- This piece closes the underside of an artificial foot and passes the wearer's weight to the shoe.
- Datum: floor below the ankle pin; toe toward -x, z up, mm.
- It lies between the shoe's flat insole at z 20 and the foot's flat underside at z 28, and is bonded to the latter.
- The foot's outline at z 28 runs from x -177 to 72 and is about 84 wide in the middle.
- A toe strip, 40 wide and 3 thick, hangs below z 28 from x -160 to -58. Its front end is a half round, its rear corners R5.
- A bolt with a 34 washer goes up into the foot at x 0, y 0, after the sole is bonded on.
- Load: 1000 N, on the heel first and then on the ball of the foot, at every step.
- Yearly need: 400.

The sole is squeezed at every step. On a patch of 84 × 60 mm at the ball, 1000 N makes 0.2 MPa. I use polyurethane foam at 0.5 g/cm³, dense enough to keep its thickness and still bend with the toes.

It is moulded, 8 mm thick, with its lower edge rounded in to sit in the shoe's cupped insole. A boss on the mould's lid forms the recess for the toe strip, 3 mm deep and 0.2 mm larger all round. The strip then lies flush, both parts bond on one flat plane, and 5 mm of foam remain below it.

A pin in the cavity leaves a 35 mm hole right through at the ankle's axis. The 34 mm washer and its bolt pass through it, so the ankle can be fitted, or tightened again, without peeling the sole off.

The model, in CadQuery:

```python
"""Foot sole."""

import math
import cadquery as cq

SOLE_ROWS = [(19, -170, 65, -36, 34, 2.5, 0.09, 13), (22, -174, 69, -40, 38, 2.5, 0.09, 13), (25, -176, 71, -42, 40, 2.5, 0.09, 13),
             (30, -177, 72, -43, 41, 2.5, 0.09, 13)]
ROUND = 32  # points on a section
INSOLE_Z = 20
SOLE_TOP = 28
FOOT_BOLT_POCKET = 35
STRIP_FRONT, STRIP_BACK, STRIP_W, STRIP_T = -160, -58, 40, 3


def sin(degrees):
    return math.sin(math.radians(degrees))


def cos(degrees):
    return math.cos(math.radians(degrees))


def even(rows, step):
    """Rows at even steps, on curves that pass through the given ones and never overshoot them."""
    spans = [math.hypot(b[0] - a[0], max(abs(v - u) for u, v in zip(a[1:5], b[1:5]))) for a, b in zip(rows, rows[1:])]
    rates = [[(v - u) / h for u, v in zip(a, b)] for a, b, h in zip(rows, rows[1:], spans)]
    slopes = [rates[0], *([2 * p * q / (p + q) if p * q > 0 else 0 for p, q in zip(a, b)] for a, b in zip(rates, rates[1:])), rates[-1]]
    out, count = [], round(sum(spans) / step)
    for i in range(count + 1):
        s, k = i * sum(spans) / count, 0
        while k < len(spans) - 1 and s > spans[k]:
            s, k = s - spans[k], k + 1
        t, h = s / spans[k], spans[k]
        out.append(tuple((1 + 2 * t) * (1 - t) ** 2 * a + t * (1 - t) ** 2 * h * p + t * t * (3 - 2 * t) * b + t * t * (t - 1) * h * q
                         for a, b, p, q in zip(rows[k], rows[k + 1], slopes[k], slopes[k + 1])))
    return out


def spot(row, angle):
    z, x0, x1, y0, y1, n, egg, swing = row
    r = (abs(cos(angle)) ** n + abs(sin(angle)) ** n) ** (-1 / n)
    c, s = r * cos(angle), r * sin(angle)
    return cq.Vector((x0 + x1 + (x1 - x0) * c) / 2, (y0 + y1 + (y1 - y0) * s * (1 - egg * c)) / 2 + swing * ((1 - c) / 2) ** 4, z)


def hoop(ring):
    half = len(ring) // 2

    def way(j):
        return ((ring[j + 1] - ring[j - 1]) * 8 - (ring[j + 2] - ring[j - 2])) * (1 / 12)

    return cq.Wire.assembleEdges([
        cq.Edge.makeSpline((ring + ring)[j:j + half + 1], tangents=[way(j), way(half - j)],
                           parameters=list(range(half + 1)), scale=False)
        for j in (0, half)
    ])


def body(rows):
    """The smooth solid through the rows."""
    return cq.Solid.makeLoft([hoop([spot(row, 360 * j / ROUND) for j in range(ROUND)]) for row in rows])


def strip_room(by=0.2):
    r, corner = STRIP_W / 2 + by, 5 + by
    front, back = STRIP_FRONT + STRIP_W / 2, STRIP_BACK - 5
    return (
        cq.Workplane("XY", origin=(0, 0, SOLE_TOP))
        .moveTo(front, -r)
        .lineTo(back, -r)
        .tangentArcPoint((corner, corner))
        .lineTo(back + corner, r - corner)
        .tangentArcPoint((-corner, corner))
        .lineTo(front, r)
        .threePointArc((front - r, 0), (front, -r))
        .close()
        .extrude(-STRIP_T)
    )


slab = cq.Workplane("XY", origin=(0, 0, INSOLE_Z)).rect(600, 600).extrude(SOLE_TOP - INSOLE_Z)
bolt_pocket = cq.Workplane("XY").circle(FOOT_BOLT_POCKET / 2).extrude(40)

result = (
    cq.Workplane(obj=body(even(SOLE_ROWS, 3)))
    .intersect(slab)
    .cut(strip_room())
    .cut(bolt_pocket)
)
```
